- Closes the battery bay in the underside of a robot vacuum and carries the pack; the owner opens it with a screwdriver.
- Datum: floor, z up; x and y from the middle of the bay, mm.
- Belly surface at z 10; nothing may stand below it, as the belly slides over sills.
- Recess in the belly: 42.7 x 95.3, 1.8 deep, with a round-ended ear 12.9 wide about each of two points at y ±55.3.
- At those points: a 9.8 socket up to z 14.4, then a 2.3 hole for a 2.9 mm thread-forming screw with a head 5.5 wide and 2.4 high.
- Bay above: 38.8 x 91.4 at its mouth, narrowing by 1° a side to 37.4 x 90 at its roof, z 50.5.
- Pack: 200 g, 37 x 70, middle at y 9.3, underside at z 12.4; its long edges are rounded to 9.2. Foam above presses it down lightly.
- 100,000 a year.

The door is an ABS plate 1.8 mm thick that lies flush in the recess with 0.25 mm of play all round.

The screw heads are 2.4 mm high, more than the plate is thick. At each end the plate therefore rises into a 9.4 mm cup that fills the chassis's socket. The head sits at z 12.6, 0.2 mm clear of the belly, with 1.8 mm of plastic above it to clamp.

Two ribs 66 mm long carry the pack at z 12.4. They stand 9.3 mm either side of the middle, at the edges of its flat underside, so it cannot rock. Two longer ribs, 3.8 mm high, run just inside the bay's side walls. They stiffen the plate between its two screws and guide the door into place.

All the ribs and cups point the same way, so a simple mould without slides is enough.

The model, in CadQuery:

```python
"""Battery door. z is from the floor; the middle of the bay is at x 72, y 0."""

import math
import cadquery as cq


def pairs(*spots):
    """Each spot on the left, then its twin on the right."""
    return [(x, side * y) for x, y in spots for side in SIDES]


SIDES = (1, -1)  # left, right
DRAFT = 1
BELLY = 10
BIG_CLEAR = 3.3
BAY = (53.3, 90.7, -45, 45)
PACK_Y = 9.3
PACK_Z = 12.4
BAY_X = (BAY[0] + BAY[1]) / 2
DOOR_SCREWS, DOOR_T, DOOR_SEAT = pairs((BAY_X, BAY[3] + 10.3)), 1.8, 12.6


def level(z):
    return cq.Workplane("XY", origin=(0, 0, z))


def door_outline(grow):
    bay = (
        level(BELLY)
        .center(BAY_X, (BAY[2] + BAY[3]) / 2)
        .rect(BAY[1] - BAY[0] + 2 * (2.4 + grow), BAY[3] - BAY[2] + 2 * (2.4 + grow))
        .extrude(DOOR_T)
        .edges("|Z")
        .fillet(3 + grow)
    )
    width = 12.4 + 2 * grow
    ears = (
        level(BELLY)
        .center(BAY_X, 0)
        .slot2D(DOOR_SCREWS[0][1] - DOOR_SCREWS[1][1] + width, width, 90)
        .extrude(DOOR_T)
    )
    return bay.union(ears)


def make_battery_door():
    bosses = (
        level(BELLY + 1)
        .pushPoints(DOOR_SCREWS)
        .circle(9.4 / 2)
        .extrude(DOOR_SEAT + DOOR_T - BELLY - 1, taper=DRAFT)
    )
    pack_ribs = (
        level(BELLY + 1)
        .pushPoints([(BAY_X + k * 9.3, PACK_Y) for k in SIDES])
        .rect(1.2, 66)
        .extrude(PACK_Z - BELLY - 1)
    )
    side_ribs = (
        level(BELLY + 1)
        .pushPoints([(BAY_X + k * 18, 0) for k in SIDES])
        .rect(1.3, 2 * BAY[3] - 4)
        .extrude(PACK_Z + 3.2 - BELLY - 1, taper=DRAFT)
    )

    # The screw head pockets are 6.2 across at the seat and widen towards the belly
    depth = DOOR_SEAT - (BELLY - 1)
    heads = (
        level(BELLY - 1)
        .pushPoints(DOOR_SCREWS)
        .circle(6.2 / 2 + depth * math.tan(math.radians(DRAFT)))
        .extrude(depth, taper=DRAFT)
    )
    holes = (
        level(BELLY)
        .pushPoints(DOOR_SCREWS)
        .circle(BIG_CLEAR / 2)
        .extrude(DOOR_SEAT + 3 - BELLY)
    )
    return (
        door_outline(0)
        .union(bosses)
        .union(pack_ribs)
        .union(side_ribs)
        .cut(heads)
        .cut(holes)
    )


result = make_battery_door()
```
